This is the fixed outer body of a sprung suction-cup plunger. A split clamp, 10 H7 bore and 7 mm long, grips it from outside. The user must be able to shift it 15 mm in the clamp at full grip.

Heights run from its foot face:
- A lower bush, 6.23 mm outside, is pressed in from the foot, 2.5 mm deep. Its flange rests on the foot.
- An upper bush, 7.63 mm outside and 3 mm long, is pressed in from the top and sits from 22 to 25 mm. Its leading edge is chamfered 0.3 mm.
- Between them work a 5.7 mm spring and a 5.9 mm rod.
- At full stroke a boss of 7 mm diameter and 2.5 mm length comes down on the upper bush, under a wider hexagon that must not touch.

In a crash the boss hits the upper bush with 50 N. Both bushes are js7 and must stay tight. 2000 a year.

Every face that matters is round and on one axis, so the part is turned. Outside, bore and upper seat come from one chucking. 6061-T6 keeps it light, and anodising protects the surface that slides in the clamp.

The outside is cut to 9.96 mm, which leaves room for the coating in the 10 mm clamp. A length of 26 mm gives 26 − 7 = 19 mm of shift at full grip. It also puts the mouth 1 mm above the upper bush, so the boss lands while its hexagon is still 1.5 mm clear.

The bore is 6.2 mm. It clears spring and rod, holds the lower bush, and leaves a 1.9 mm wall. The upper seat is 7.6 mm wide and 4 mm deep. Its floor backs the bush on about 8.6 mm², so the crash presses with 6 MPa.

Both seats are H7 at Ra 0.8, which keeps the bushes 0.008 to 0.038 mm tight. This holds for bare seats only: a coating that adds 0.02 mm to the outside also narrows the seats by 0.02 mm, and the bushes would be 0.028 to 0.058 mm tight. The bore must therefore be plugged at both ends, over the full depth of the seats, before the sleeve is anodised.

CAD program (CadQuery, mm):

```python
"""Sleeve."""

import cadquery as cq

LEAD_IN = 0.3
CLAMP_D = 10
SLEEVE_D = CLAMP_D - 0.04  # anodising takes up 0.02 of the play
SLEEVE_L = 26
SLEEVE_EDGE = 0.3
SLEEVE_BORE = 6.2  # leaves a wall of 1.9 under the clamp
UPPER_SEAT = 7.6
BUSH_SUNK = 1  # the upper bush lies so far under the sleeve's mouth
UPPER_BUSH_L = 3
BUSH_EDGE = 0.2
SEAT_DEPTH = BUSH_SUNK + UPPER_BUSH_L

sleeve = (
    cq.Workplane("XY")
    .circle(SLEEVE_D / 2)
    .extrude(SLEEVE_L)
    .edges("%CIRCLE")
    .chamfer(SLEEVE_EDGE)
    .faces("<Z")
    .workplane()
    .cskHole(SLEEVE_BORE, SLEEVE_BORE + 2 * LEAD_IN, 90)
    # the upper bush is pressed in from the mouth, down to this seat's floor
    .faces(">Z")
    .workplane()
    .cskHole(UPPER_SEAT, UPPER_SEAT + 2 * BUSH_EDGE, 90, depth=SEAT_DEPTH)
)

result = sleeve
```
